Five cables leave a motor through a slot in its end shield, and the slot must be closed against spray from floor cleaning. The shield is 128 mm across. Its slot is 56 mm wide and 12 mm deep along the motor axis, is open at the rim, and ends 46 mm from the axis at two ledges 3 mm wide, with 2.5 mm corners; between them a 50 mm way leads on inward. The end face of the motor body, a flat ring from 104 to 124 mm across, closes the slot's open side when the shield is screwed on; inside the ring the body is hollow. Measured across from the slot's middle and along from the body's face, the cables lie at: 9 mm leads at (18, 6), (0, 6) and (−18, 6); 3.5 mm cables at (8, 8.5) and (−9, 6). The motor is warm and may be oily. 400 pieces a year.

The slot has hard walls and is closed by a screwed joint, so I let that joint do the sealing. The block follows the slot's outline but is 13.4 mm high for a depth of 12, and tightening the shield squeezes it by 1.4 mm, about a tenth. That also presses the rubber onto the cables. These hardly shrink, so the rubber, 580 mm² in section, is left 462 mm² and lengthens by a quarter where it is squeezed.

The holes are 0.9 of the cable diameter, 8.1 and 3.15 mm, so they grip before anything is squeezed. At least 2.7 mm of rubber stays between neighbouring holes.

The outer side follows a 63 mm radius, just inside the shield's rim, so little sticks out to be caught: squeezed, it swells outward by 1 to 2.6 mm, which takes it to the rim or up to 1.6 mm past it. In the middle this gives 17 mm of grip along the leads, 10 mm of it squeezed between shield and body.

NBR stands oil and a warm motor, and a simple mould gives the holes and the curved back in one shot. Any plug has to go onto its cable after threading.

CAD program (build123d, mm):

```python
"""Grommet. Drawn into the rear shield, which squeezes it against the body; its holes grip the cables."""

from build123d import *

SHIELD_D = 128
SHIELD_EDGE = 1
NOTCH_W, NOTCH_DEPTH, NOTCH_X, NOTCH_R = 56, 12, -46, 2.5
GROMMET_SQUEEZE = 1.4
GROMMET_GRIP = 0.9
LEAD_D = 9
LEAD_YS = (18, 0, -18)
SIGNAL_D, THERMAL_WAY, SPEED_WAY = 3.5, (8, 8.5), (-9, 6)
UP = (Align.CENTER, Align.CENTER, Align.MIN)


def outline(corners, plane=Plane.XY):
    """A polygon; a third number rounds that corner."""
    with BuildSketch(plane) as sketch:
        with BuildLine():
            Polyline(*[corner[:2] for corner in corners], close=True)
        make_face()
        for x, y, radius in (corner for corner in corners if len(corner) > 2):
            fillet(sketch.vertices().sort_by_distance((x, y, 0))[0], radius)
    return sketch.sketch


def flank(x, y=0, z=0):
    """A plane on the slot's side of the motor, x from its axis, facing outward."""
    return Plane((-x, y, z), (0, 0, 1), (-1, 0, 0))


GROMMET_HOLES = [(y, NOTCH_DEPTH / 2, LEAD_D) for y in LEAD_YS] + [(*way, SIGNAL_D) for way in (THERMAL_WAY, SPEED_WAY)]

height = NOTCH_DEPTH + GROMMET_SQUEEZE
with BuildPart() as grommet:
    extrude(outline([(-SHIELD_D, -NOTCH_W / 2), (NOTCH_X, -NOTCH_W / 2, NOTCH_R), (NOTCH_X, NOTCH_W / 2, NOTCH_R), (-SHIELD_D, NOTCH_W / 2)]), height)
    Cylinder(SHIELD_D / 2 - SHIELD_EDGE, height, align=UP, mode=Mode.INTERSECT)
    for y, z, d in GROMMET_HOLES:
        with Locations(flank(SHIELD_D / 2, y, z)):
            Hole(GROMMET_GRIP * d / 2)

result = grommet.part
```
